The two gear cases of a pipe crawler reach through the floor of its stainless steel hull. This part closes the hull beneath them. Heights are from the floor's underside, widths from the centreline.

- The gear cases reach 6 mm below the floor, through two openings 94 mm wide.
- The hull's end walls, which also close this part's ends, stand 1133.5 mm apart.
- Drain holes of a wet compartment pierce the floor; their inner edges are 71 mm out and must stay open.
- Nothing may hang lower than 12 mm, to clear the pipe.
- The space inside joins two dry electrical bays, so it must be watertight for good.
- Wet, dirty pipes; 120 a year.

A permanent, watertight joint to a stainless hull means welding, so the keel is 304 sheet too, 2 mm thick. It is laser cut and bent twice, by 35° each time. One shallow trough needs no separate sides and has only its rim to weld.

Its underside lies 9 mm below the floor. The sheet takes 2 mm of that, which leaves 1 mm under the gear cases and 3 mm to the lowest limit. Between its bends the flat bottom is 101 mm wide, so the full depth reaches past the 94 mm openings.

The sloping sides end 62.5 mm from the centreline, 8.5 mm short of the drain holes, which leaves room for the weld. Because the edges are cut square to the sheet, only the inner corner touches the floor. The outer corner stays 1.6 mm lower and forms a groove for the bead. The length is the full 1133.5 mm between the walls.

The model, in CadQuery:

```python
"""Keel. z is up from the ground under the wheels, with the floor's underside at z = 31; x is from the centreline; the end walls' inner faces are at y = 28.5 and 1162."""

from math import cos, radians, sin, tan
import cadquery as cq

car_length = 1180
tub_t = 2.5
tub_z = 31
rear_inset, front_inset, front_wall_t = 26, 12, 6
tub_y0, tub_y1 = rear_inset + tub_t, car_length - front_inset - front_wall_t
keel_z, keel_t, keel_half, keel_slope = 22, 2, 52, 35

slope = radians(keel_slope)
keel_run = (tub_z - keel_z - keel_t * cos(slope)) / tan(slope)

edge = (keel_half + keel_run, keel_z + keel_run * tan(slope))
inner_half = keel_half - keel_t * tan(slope / 2)
lip = (edge[0] - keel_t * sin(slope), tub_z)

keel = (
    cq.Workplane("XZ", origin=(0, tub_y0, 0))
    .polyline([
        (-edge[0], edge[1]),
        (-keel_half, keel_z),
        (keel_half, keel_z),
        edge,
        lip,
        (inner_half, keel_z + keel_t),
        (-inner_half, keel_z + keel_t),
        (-lip[0], lip[1]),
    ])
    .close()
    .extrude(-(tub_y1 - tub_y0))
)

# the bends: inside, then outside
keel = keel.edges("|Y").edges(">>Z[1]").fillet(keel_t)
keel = keel.edges("|Y").edges("<Z").fillet(2 * keel_t)

result = keel
```
